An airstone hangs inside a 24 mm bore lift tube, at the end of a rigid air tube. This part connects the two and carries the air.

Take z = 0 at the stone's flat upper face, on the common axis. The stone is bonded sand, 14 mm across, 23 mm long and 5 g, with a blind hole 6 mm wide and 20 mm deep from that face. It stays on the part for good. The air tube is 4.8 mm outside and 3.6 mm in the bore, and its lower end sits at z 11.5. That joint is pushed together by hand and pulled apart when the stone is replaced; the tube's bore may be 0.15 mm off.

Air flows at 1 to 2 L/min from a pump that gives 10 kPa. Keep the passage at least 1.5 mm wide so that it doesn't clog. Fresh water. 120,000 a year are needed.

It is a small round shape with a through bore, moulded in HIPS, with one stepped pin for the bore.

Below, a peg 8 mm long and 5.94 mm thick is glued into the stone's hole, with 0.03 mm a side for the glue. A flange as wide as the stone adds glue area and closes the top face.

Above, a neck leads to a tip 9 mm long that tapers 1.5 degrees a side and wedges in the air tube. It stops 3 mm short of the neck, so a bore 0.15 mm off only shifts the seat.

The narrowest bore is 1.6 mm, at the tip, which leaves a wall of about 0.9 mm there. At 2 L/min the air moves at 17 m/s, and ½ x 1.2 x 17² = 0.17 kPa, little of the pump's 10.

The model, in CadQuery:

```python
"""Airstone stem. Its peg is glued into the stone, and its tapered tip wedges in the air tube."""

from math import radians, tan
import cadquery as cq

DRAFT = 1
SEAT_DRAFT = 0.6
ROOT_R = 0.4  # inside corners
GLUE_GAP = 0.03
WEDGE = 0.03
EDGE_R = 1
AIR_D = 4.8
AIR_WALL = 0.6
STONE_D = 14
STEM_TIP_L, STEM_NECK_D, STEM_ROOT_D, STEM_NECK_L, STEM_FLANGE_T = 9, 6, 8, 7, 1.5
AIR_TAPER = 1.5
STEM_SPARE = 3
STEM_BORE, STEM_WALL, PEG_L = 1.6, 1.2, 8
STONE_BORE_D = 6


def lean(length, angle=SEAT_DRAFT):
    """What a drafted wall gains over a length."""
    return length * tan(radians(angle))


bore_r, peg_r, shoulder = STEM_BORE / 2, STONE_BORE_D / 2 - GLUE_GAP, STEM_FLANGE_T + STEM_NECK_L
room_r, root_r = peg_r - STEM_WALL, AIR_D / 2 - AIR_WALL + WEDGE + lean(STEM_SPARE, AIR_TAPER)
section = [
    (room_r + lean(PEG_L + shoulder), -PEG_L),
    (peg_r - lean(PEG_L), -PEG_L),
    (peg_r, 0),
    (STONE_D / 2, 0),
    (STONE_D / 2 - lean(STEM_FLANGE_T, DRAFT), STEM_FLANGE_T),
    (STEM_ROOT_D / 2, STEM_FLANGE_T),
    (STEM_NECK_D / 2, shoulder),
    (root_r, shoulder),
    (root_r - lean(STEM_TIP_L, AIR_TAPER), shoulder + STEM_TIP_L),
    (bore_r, shoulder + STEM_TIP_L),
    (bore_r + lean(STEM_TIP_L + STEM_WALL), shoulder - STEM_WALL),
    (room_r, shoulder - 2 * STEM_WALL),
]
stem = (
    cq.Workplane("XZ")
    .polyline(section)
    .close()
    .revolve(360, (0, 0, 0), (0, 1, 0))
    .edges("%CIRCLE")
    .filter(lambda e: abs(e.radius() - STEM_ROOT_D / 2) < 1e-3)
    .fillet(EDGE_R)
    .edges("%CIRCLE")
    .filter(lambda e: abs(e.radius() - root_r) < 1e-3)
    .fillet(ROOT_R)
)

result = stem
```
